A pinion inside the wheel drives a 600 kg drive module through this internal gear. With zero at the middle of the tread, the gear sits in a 174 mm bore of the rim from 14 mm to the rim's end at 37.5 mm, is held by ten M5 screws on a 164 mm circle, and must keep the wheel bearing's 150 mm outer ring from moving past 14 mm; the pinion has 14 teeth of module 2 with a shift of +0.3, lies 60 mm off the axle and spans 19 to 39 mm, and a rubber seal, 170 × 182 × 6 mm, must be carried from 42 mm with its lip on a fixed face at 47 mm. Inside the seal a fixed step of the housing, 166 mm across, reaches forward to 40.5 mm and must be cleared. The wheel torque reaches 280 N m, in grease inside and splash water outside, and 400 gears are needed a year.

Centres of 60 mm and a 14-tooth pinion of module 2 give 74 teeth. At 280 N m the teeth carry 280 / 0.074 = 3.8 kN over 20 mm of face, so the ring is 42CrMo4, hardened and tempered before cutting.

The teeth are shaped, and the cutter needs room to run out. They run from the face at 14 mm to 39.5 mm, where the bore opens to 168 mm, beyond the 154 mm tooth roots. That leaves 1 mm to the housing's step, both endways and all round. At the other end the tips reach in to 146 mm, so the tooth ends themselves hold the bearing's 150 mm ring.

The body is 173.85 mm across. Between the tooth roots and its outside lie 9.8 mm of steel, and the M5 threads sit in the middle with 2.4 mm on each side. They are blind, 11 mm deep.

The seal is wider than the rim's bore, so a 188 mm flange outside the rim holds it in a 182 mm recess.

The model, in CadQuery:

```python
"""B ring gear."""

from math import acos, cos, degrees, pi, radians, sin, tan
import cadquery as cq

EDGE = 0.5  # lead-in on turned edges
SLIP = 0.05  # play of a spigot, taken off the shaft
LIP = 1  # an axial seal's lip is pressed back so far
PITCH = 0.8  # M5, ISO 261


def polar(r, angle):
    return r * cos(radians(angle)), r * sin(radians(angle))


def half_tooth(module, teeth, shift, backlash, r):
    """Half the angle, in degrees, that an involute tooth fills at radius r."""
    pressure = radians(20)
    slope = acos(min(module * teeth / 2 * cos(pressure) / r, 1))
    at_pitch = (pi / 2 + 2 * shift * tan(pressure) - backlash / module) / teeth
    return degrees(at_pitch + tan(pressure) - pressure - tan(slope) + slope)


def internal_outline(module, teeth, shift, dedendum=0.8, addendum=1.25, play=-1.5):
    """The room inside an internal gear; a gap between teeth points along +x."""
    pitch_r = module * teeth / 2
    root, tip = (pitch_r + module * (shift + h) for h in (-dedendum, addendum))
    backlash = 0.06 * module
    flank = [(r, half_tooth(module, teeth, shift, play * backlash, r)) for r in (root, (root + tip) / 2, tip)]
    step = 360 / teeth
    outline = cq.Workplane("XY").moveTo(*polar(root, -flank[0][1]))
    for k in range(teeth):
        rising, falling = ([polar(r, k * step + side * a) for r, a in flank] for side in (-1, 1))
        outline = (
            outline.threePointArc(rising[1], rising[2])
            .lineTo(*falling[2])
            .threePointArc(falling[1], falling[0])
            .threePointArc(polar(root, (k + 0.5) * step), polar(root, (k + 1) * step - flank[0][1]))
        )
    return outline.close()


B_RING_MODULE = 2
B_RING_TEETH = 74
B_RING_SHIFT = 0.3
B_RING_TEETH_END = 39.5
B_RACE_END = 14
B_DISC_FACE = 47
B_RING_SEAT = 174
B_RING_CIRCLE = 164
B_RING_SCREWS = 10
B_WHEEL_SEAL_OUTSIDE = 182
B_WHEEL_SEAL_WIDTH = 6

bore = 145 / 2
spigot = (B_RING_SEAT - 3 * SLIP) / 2
rim = 188 / 2
relief = 168 / 2
seal = B_WHEEL_SEAL_OUTSIDE / 2
seal_floor = B_DISC_FACE + LIP - B_WHEEL_SEAL_WIDTH

# Half section, with every square outside edge chamfered
gear = (
    cq.Workplane("XZ")
    .polyline([
        (bore, B_RACE_END),
        (spigot - EDGE, B_RACE_END),
        (spigot, B_RACE_END + EDGE),
        (spigot, 38),
        (rim - EDGE, 38),
        (rim, 38 + EDGE),
        (rim, 46 - EDGE),
        (rim - EDGE, 46),
        (seal + EDGE, 46),
        (seal, 46 - EDGE),
        (seal, seal_floor),
        (relief + EDGE, seal_floor),
        (relief, seal_floor - EDGE),
        (relief, B_RING_TEETH_END),
        (bore, B_RING_TEETH_END),
    ])
    .close()
    .revolve(360, (0, 0, 0), (0, 1, 0))
)

# Tapped holes, each with its core drilled three pitches deeper
screws = cq.Workplane("XY", origin=(0, 0, B_RACE_END)).polarArray(B_RING_CIRCLE / 2, 0, 360, B_RING_SCREWS)
gear = gear.cut(screws.circle(5 / 2).extrude(11))
gear = gear.cut(screws.circle(4.2 / 2).extrude(11 + 3 * PITCH))

room = (
    internal_outline(B_RING_MODULE, B_RING_TEETH, B_RING_SHIFT)
    .extrude(B_RING_TEETH_END - B_RACE_END)
    .translate((0, 0, B_RACE_END))
)

result = gear.cut(room)
```
